A knob on a rice machine sets how firmly the rice is packed. Staff need marks around it to return to a setting they like.

All sizes are from the knob's axis, seen from the front.

- The knob turns 270°, with its gap at the bottom. Its skirt is 26 mm across and starts 1.5 mm above the panel.
- The potentiometer's M7 bush stands 4.5 mm out of the panel; its 2 mm nut, 10 mm across flats, must still fit on it and under the knob's hollow.
- The panel, white ABS, is flat for 45 mm to the left, 40 mm to the right, 23 mm up and 30 mm down.
- Marks must survive daily wiping with detergent.

Production is 300 a year.

Marks that are cut in can't wipe off, so the scale is a thin ABS plate, laser-cut and engraved in the same job. Being the same plastic as the panel, it bonds to it easily. But in plain white ABS, marks 0.3 mm wide are white on white and staff would hardly see them. The plate is therefore two-layer ABS engraving sheet, 0.5 mm thick and white over black, with a white layer of at most 0.15 mm, so that the marks cut through to the black. The model below draws both layers as a single body.

At 0.5 mm it takes little of the bush: plate and nut together need 2.5 of the 4.5 mm. The marks are 0.2 mm deep, which leaves 0.3 mm behind them.

Eleven marks stand 27° apart and so divide the 270° into ten equal steps. They begin about 14 mm from the axis, just outside the 13 mm radius of the skirt, and end near 17 mm. A 7.4 mm hole passes the bush and centres the plate.

The outline is 64 x 39 mm with 4 mm corners, inside the flat area on all sides. There are no figures; users count marks.

The model, in CadQuery:

```python
"""Density scale."""

import cadquery as cq

POT_HOLE = 7.4
DENSITY_TICKS, TICK_R, SCALE_T = [225 - 27 * k for k in range(11)], (14, 17), 0.5

# two-layer ABS, white over black; the marks cut through the white, at most 0.15 thick
scale_plate = (
    cq.Workplane("XY")
    .center((-34 + 30) / 2, (-19 + 20) / 2)
    .rect(30 + 34, 20 + 19)
    .extrude(SCALE_T)
    .edges("|Z")
    .fillet(4)
    .faces(">Z")
    .workplane(origin=(0, 0, 0))
    .hole(POT_HOLE)
    .faces(">Z")
    .workplane(origin=(0, 0, 0))
    .polarArray(sum(TICK_R) / 2, DENSITY_TICKS[0], DENSITY_TICKS[-1] - DENSITY_TICKS[0], len(DENSITY_TICKS))
    .slot2D(TICK_R[1] - TICK_R[0] + 0.3, 0.3)
    .cutBlind(-0.2)
)

result = scale_plate
```
